- The hard part of a hand grip for snips. Each tool takes two, one on each handle, with the handles facing each other: 40,000 a year.
- Datum: handle pivot, x toward the hand's heel, y toward the palm side.
- Handle: steel channel, 13 mm wide, back at y = 21.5 with 5 mm outer corners. Its open edges run from (56, 7.5) to (167, 10.5). Each has eight barbs, 0.25 mm high.
- It is pushed on from the rear end and must stay on without glue or screws.
- A soft skin is moulded over the palm side and the end afterwards.
- A guard must keep the hand from sliding toward the jaws.
- Load: 400 N squeeze, centred at x = 130.
- Visible colour: green. Rain, oil, gloves.

Two handles that face each other can share one part if it is symmetrical about the channel's middle plane. Only a shallow round mark on one side breaks that. One mould then makes all 40,000, in green polypropylene, which stands oil and water.

The seat is a single long pocket, shaped by one core with 0.55° of draft on its sides. Draft alone would leave the handle loose at the mouth, so a rib on each side stands 0.2 mm into the channel's width. Roof and floor press by 0.08 mm, and the barbs bite into the floor.

Walls are about 2.6 mm over the middle of the channel's back and 3.5 mm or more under its edges at mid-grip. Beside the channel's rounded corners, under the soft skin, they thin to 1.3 mm at mid-grip and to about 1 mm just behind the guard, so a core must fill the seat while the skin is moulded on. Palm side and end are set back 1.2 mm, ending at a step, so the soft skin finishes flush. The front of the guard is a hard tongue that stiffens the soft part behind it.

The part in FreeCAD (millimetres):

```python
"""Grip body."""

import FreeCAD as App
import Part
from FreeCAD import Vector
from math import atan2, cos, pi, radians, sin, sqrt, tan

SHEET_T, CHANNEL_W, BEND_R = 2, 13, 3
WEB_Y = 21.5
HANDLE_END = 167
INNER_EDGE = [(56, 7.5, 20), (HANDLE_END, 10.5, 0)]
EDGE_SLOPE = (INNER_EDGE[1][1] - INNER_EDGE[0][1]) / (HANDLE_END - INNER_EDGE[0][0])
GRIP = [(68.5, 5.6, 25.1, 9.6, 2.5, 20), (95, 5, 25.2, 9.6, 2.5, 0), (121, 5, 25.2, 9.6, 2.5, 0), (147, 5.7, 25.2, 9.4, 3.2, 0), (172, 7.5, 25, 9.1, 4.5, 0)]
COLLAR = [(60.5, 5, 24.3, 9.3, 2, 38), (64, 4.8, 25, 9.7, 2.3, 31), (68.5, 4.6, 26.3, 11.4, 3, 20), (72.5, 4.9, 25.5, 10.6, 3, 17), (77, 6.6, 24, 8.6, 2.5, 15)]
MOUTH_X = 55.5
LEAN_Y, DOME_R, END_R, HORN_ROOT = 15, 30, 3.5, 20
SKIN = 1.2  # thickness of the cushion
GUARD = (68.5, 45.3, 4.6, 7.5)
TONGUE = (64.5, 40, 3.3, 7.8)  # the hard core of the guard
SOFT_EDGE = [(62, 27.3), (67, 25.5), (71.6, 20), (75.6, 13.8), (81, 10.4), (87.3, 13.5), (93, 19.3), (98, 20.7), (102.8, 17.5), (107.5, 11.3), (113, 10), (123, 10.8),
             (139, 11.7), (158, 11.3), (163.5, 10), (164.5, 7)]
MARK = (97, 11.5, 5.5, 0.3)  # round moulding mark: x, y, diameter, depth
SEAT_X, SEAT_DRAFT, RIB_R, RIB_Y = 50, 0.55, 1.2, 13  # seat for the channel
GRIP_FIT, RIB_CRUSH = 0.08, 0.2  # press fit a side, at roof and floor, and on the ribs


def folded(x, low, high, half, radius):
    """The section of a channel, across x."""
    bend = radius * (1 - sqrt(0.5))
    a, b = Vector(x, low, -half), Vector(x, low, half)
    c, d = Vector(x, high - radius, half), Vector(x, high, half - radius)
    e, f = Vector(x, high, radius - half), Vector(x, high - radius, -half)
    return Part.Wire([
        Part.makeLine(a, b),
        Part.makeLine(b, c),
        Part.Arc(c, Vector(x, high - bend, half - bend), d).toShape(),
        Part.makeLine(d, e),
        Part.Arc(e, Vector(x, high - bend, bend - half), f).toShape(),
        Part.makeLine(f, a),
    ])


def grip_section(x, low, high, half, corner, lean):
    """One leaning section, with its two belly corners rounded."""
    def at(u, v):
        return Vector(x - u * sin(radians(lean)), LEAN_Y + u * cos(radians(lean)), v)

    # the corner arcs touch the flat sides and the belly arc, which is 0.6 high
    belly_r = (half ** 2 + 0.6 ** 2) / (2 * 0.6)
    corner_v = half - corner
    corner_u = low + belly_r - sqrt((belly_r - corner) ** 2 - corner_v ** 2)
    turn = atan2(corner_v, corner_u - low - belly_r)
    middle = (turn + pi / 2) / 2
    touch_u, touch_v = corner_u + corner * cos(turn), corner_v + corner * sin(turn)
    mid_u, mid_v = corner_u + corner * cos(middle), corner_v + corner * sin(middle)
    return Part.Wire([
        Part.Arc(at(high - half, -half), at(high, 0), at(high - half, half)).toShape(),
        Part.makeLine(at(high - half, half), at(corner_u, half)),
        Part.Arc(at(corner_u, half), at(mid_u, mid_v), at(touch_u, touch_v)).toShape(),
        Part.Arc(at(touch_u, touch_v), at(low, 0), at(touch_u, -touch_v)).toShape(),
        Part.Arc(at(touch_u, -touch_v), at(mid_u, -mid_v), at(corner_u, -half)).toShape(),
        Part.makeLine(at(corner_u, -half), at(high - half, -half)),
    ])


def grip_loft(rows, inset=0):
    """A round back over flat sides and a crowned belly."""
    sections = []
    for x, low, high, half, corner, lean in rows:
        slant = cos(radians(lean))
        low, high, half = (low + inset - LEAN_Y) / slant, (high - inset - LEAN_Y) / slant, half - inset
        sections.append(grip_section(x, low, high, half, corner - inset, lean))
    body = Part.makeLoft(sections, True, False, False, 8)
    if rows is GRIP:
        dome = Part.makeSphere(DOME_R - inset - 0.2).rotated(Vector(0, 0, 0), Vector(0, 0, 1), 180)
        end = Part.makeBox(DOME_R + 5, 30, 30, Vector(DOME_R - 5, -15, -15)).cut(dome)
        body = body.cut(end.translated(Vector(rows[-1][0] - DOME_R, LEAN_Y + 1, 0)))
        edges = [e for f in body.Faces if isinstance(f.Surface, Part.Sphere) for e in f.Edges]
        body = body.makeFillet(END_R - inset, edges)
    return body


def horn(x, top, thick, wide):
    root, tip = Vector(1.15 * wide, HORN_ROOT, 0), Vector(0, top, 0)
    foot = Vector(0, HORN_ROOT, 0)
    curve = Part.BSplineCurve()
    curve.interpolate(
        Points=[root, Vector(wide, top - 1.4 * wide, 0), tip],
        InitialTangent=Vector(-0.2, 1, 0),
        FinalTangent=Vector(-1, 0, 0),
    )
    outline = Part.Wire([curve.toShape(), Part.makeLine(tip, foot), Part.makeLine(foot, root)])
    part = Part.Face(outline).revolve(Vector(0, 0, 0), Vector(0, 1, 0), 360)
    flat = App.Matrix()
    flat.scale(thick / wide, 1, 1)
    return part.transformGeometry(flat).translated(Vector(x, 0, 0))


def grip_form(*horns):
    """The outside of a whole grip."""
    form = grip_loft(GRIP).fuse(grip_loft(COLLAR))
    for h in horns:
        form = form.fuse(horn(*h))
    return form.cut(Part.makeBox(50, 120, 120, Vector(MOUTH_X - 50, -60, -60)))


def soft_zone():
    """Where the soft skin lies: over the back and round the end, outside the hard core."""
    curve = Part.BSplineCurve()
    curve.interpolate([Vector(x, y, 0) for x, y in SOFT_EDGE])
    border = Part.makePolygon([
        Vector(SOFT_EDGE[-1][0], SOFT_EDGE[-1][1], 0),
        Vector(SOFT_EDGE[-1][0], 0, 0),
        Vector(180, 0, 0),
        Vector(180, 50, 0),
        Vector(55, 50, 0),
        Vector(55, SOFT_EDGE[0][1], 0),
        Vector(SOFT_EDGE[0][0], SOFT_EDGE[0][1], 0),
    ])
    outline = Part.Wire([curve.toShape()] + border.Edges)
    # the step leans, for draft
    side = Part.Face(outline).extrude(Vector(-0.02, -0.06, 1) * 15)
    return (
        side.fuse(side.mirror(Vector(0, 0, 0), Vector(0, 0, 1)))
        .cut(grip_loft(GRIP, SKIN))
        .cut(horn(*TONGUE))
    )


def grip_seat():
    """The room for the channel, tight between its roof and floor, and between ribs on its drafted sides."""
    x0, y0, _ = INNER_EDGE[0]
    sections = []
    for x in (SEAT_X, HANDLE_END):
        low, half = y0 + EDGE_SLOPE * (x - x0), CHANNEL_W / 2 + (HANDLE_END - x) * tan(radians(SEAT_DRAFT))
        sections.append(folded(x, low + GRIP_FIT, WEB_Y - GRIP_FIT, half - GRIP_FIT, BEND_R + SHEET_T))
    seat = Part.makeLoft(sections, True)
    rib = Part.makeCylinder(
        RIB_R, HANDLE_END - SEAT_X, Vector(SEAT_X, RIB_Y, CHANNEL_W / 2 + RIB_R - RIB_CRUSH), Vector(1, 0, 0)
    )
    return seat.cut(rib).cut(rib.mirror(Vector(0, 0, 0), Vector(0, 0, 1)))


def grip_shell():
    """The grip body without its seat."""
    x, y, diameter, depth = MARK
    mark = Part.makeCylinder(diameter / 2, 2 * depth, Vector(x, y, -GRIP[1][3] - depth))
    return grip_form(GUARD).cut(soft_zone()).cut(mark)


result = grip_shell().cut(grip_seat())
Part.show(result)
```
